Air valves and cables fill the base of an armature winding machine. Its underside needs a floor that keeps out dust and scraps of wire.

- Datum: x from the middle of the frame, y from its front face. All rail undersides lie in one plane.
- Rails are 60 mm wide with 6 mm corner radii. The front rail covers y 0 to 60, the rear rail y 830 to 890, and the side rails x 308 to 368 on both sides.
- Foot plates lie under the corners and reach 15 mm below the rails. The front ones cover x from 298 outward and y 0 to 192. The rear ones cover x from 176 outward and y from 820 rearward.
- The floor must stay above the undersides of the foot plates and leave no gap wider than 3 mm along their straight sides.
- Nothing is mounted on it, so it carries only its own weight and fallen scraps.
- 60 a year.

This floor closes the frame from below and has to fit round four foot plates that share its level. Since it carries nothing, a flat piece of 2 mm DC01 sheet is enough. It is laser-cut, which needs no tooling at 60 a year, then welded to the side rails and powder coated with the base.

The blank is 676 mm wide and 850 mm deep. It laps the side rails by 30 mm and the front and rear rails by 40 mm. Its outer edges therefore lie on the flat of each tube, away from the 6 mm corner radius, where a short weld can reach those at the sides.

The corners are notched for the foot plates, 42 × 174 mm at the front and 164 × 52 mm at the rear. That leaves 2 mm along each plate, so the pan drops into place without trimming and the slit stays inside the 3 mm allowed. At 2 mm thick it also stays 13 mm above the undersides of the foot plates.

CAD program (build123d, mm):

```python
"""Floor pan. y = 0 lies 80 mm in front of the frame's front face, and z = 0 is the plane of the rail undersides."""

from build123d import *

X, Y, Z = Vector(1, 0, 0), Vector(0, 1, 0), Vector(0, 0, 1)
ADD = Mode.ADD
HALF = 370
SHEET = 2
TUBE = 60
FRAME_X = HALF - SHEET
LEG_X = FRAME_X - TUBE / 2
LEG_YS = (110, 940)
SOLE = (40, 162)
WAYS = {"x": X, "y": Y, "z": Z}


def across(axis, at):
    """The sketch plane square to an axis: (y, z) for x, (x, z) for y, (x, y) for z."""
    return {"x": Plane.YZ.offset(at), "y": Plane.XZ.offset(-at), "z": Plane.XY.offset(at)}[axis]


def outline(plane, corners):
    """A sketch of corners (u, v), or (u, v, radius) where they are rounded."""
    points = [c[:2] for c in corners]
    clockwise = sum(a[0] * b[1] - a[1] * b[0] for a, b in zip(points, points[1:] + points[:1])) < 0
    with BuildSketch(plane, mode=Mode.PRIVATE) as sketch:
        Polygon(*(points[::-1] if clockwise else points), align=None)
        for u, v, radius in (c for c in corners if len(c) == 3 and c[2]):
            fillet(sketch.vertices().sort_by_distance((u, v, 0))[0], radius)
    return sketch.sketch


def symmetric(half):
    """An outline from its right half."""
    return [*half, *[(-c[0], *c[1:]) for c in half[::-1]]]


def prism(axis, span, corners, mode=ADD):
    extrude(outline(across(axis, min(span)), corners), abs(span[1] - span[0]), dir=WAYS[axis], mode=mode)


(front, rear), wide, long = LEG_YS, SOLE[0] + 2, SOLE[1] + 2
with BuildPart() as part:
    prism("z", (-SHEET, 0), symmetric([(LEG_X - wide, front - 10), (LEG_X - wide, front + long), (LEG_X, front + long), (LEG_X, rear - wide), (LEG_X - long, rear - wide), (LEG_X - long, rear + 10)]))

result = part.part
```
